In a warehouse robot, a coil spring pushes down on each drive wheel's arm, and this part centres the spring's upper end and holds the stop rod that runs down its middle. It fits from below into a 20.2 mm hole in the chassis's 6 mm mild steel top plate, whose upper face must stay flat; the spring is 44 mm outside and 35 mm inside, and bears on the plate's underside round the part. The rod is M12 on the same axis and pulls down with up to 3.5 kN when its nut is wound up to lift the wheel; we need 400 a year, for dry indoor use.

The rod's pull tries to draw the part out of the plate, so it has to be welded in. That settles mild steel S235, and the round shape makes it a turned piece.

A 20 mm pilot, 6 mm long, fills the plate's hole and ends level with its upper face. The pilot's top edge has a 2 mm chamfer, which leaves a groove for a weld that can be dressed flush. With a throat of about 1.4 mm round the pilot, 3.5 kN gives some 40 MPa.

Below the plate the body is 33 mm in diameter and 25 mm long, 1 mm clear of the spring all round. A 2 mm taper at its lower end lets the coil slip on. The M12 thread goes 20 mm deep from below, about 1.7 diameters, and the tap hole runs on another 5 mm. It stays blind, so the top face is closed.

The model, in CadQuery:

```python
"""Spring post."""

import cadquery as cq

PITCH = {3: 0.5, 4: 0.7, 5: 0.8, 6: 1, 8: 1.25, 10: 1.5, 12: 1.75}
THREAD_RUN_OUT = 3  # pitches of tap hole beyond a blind thread
TOP_T = 6
GUIDE_D = 33
SPRING_POST_H, SPRING_POST_PILOT = 25, 20
ROD = 12
ROD_THREAD = 20


def turned(profile):
    """Revolves (diameter, z) points about z."""
    return (
        cq.Workplane("XZ")
        .polyline([(d / 2, z) for d, z in profile])
        .close()
        .revolve(360, (0, 0, 0), (0, 1, 0))
    )


SPRING_POST_OUTSIDE = [
    (GUIDE_D - 4, 0),
    (GUIDE_D, 2),
    (GUIDE_D, SPRING_POST_H),
    (SPRING_POST_PILOT, SPRING_POST_H),
    (SPRING_POST_PILOT, SPRING_POST_H + TOP_T - 2),
    (SPRING_POST_PILOT - 4, SPRING_POST_H + TOP_T),
]

post = turned([(0, 0), *SPRING_POST_OUTSIDE, (0, SPRING_POST_H + TOP_T)])

thread = cq.Workplane("XY").circle(ROD / 2).extrude(ROD_THREAD)
tap_hole = (
    cq.Workplane("XY")
    .circle((ROD - PITCH[ROD]) / 2)
    .extrude(ROD_THREAD + THREAD_RUN_OUT * PITCH[ROD])
)

result = post.cut(thread).cut(tap_hole)
```
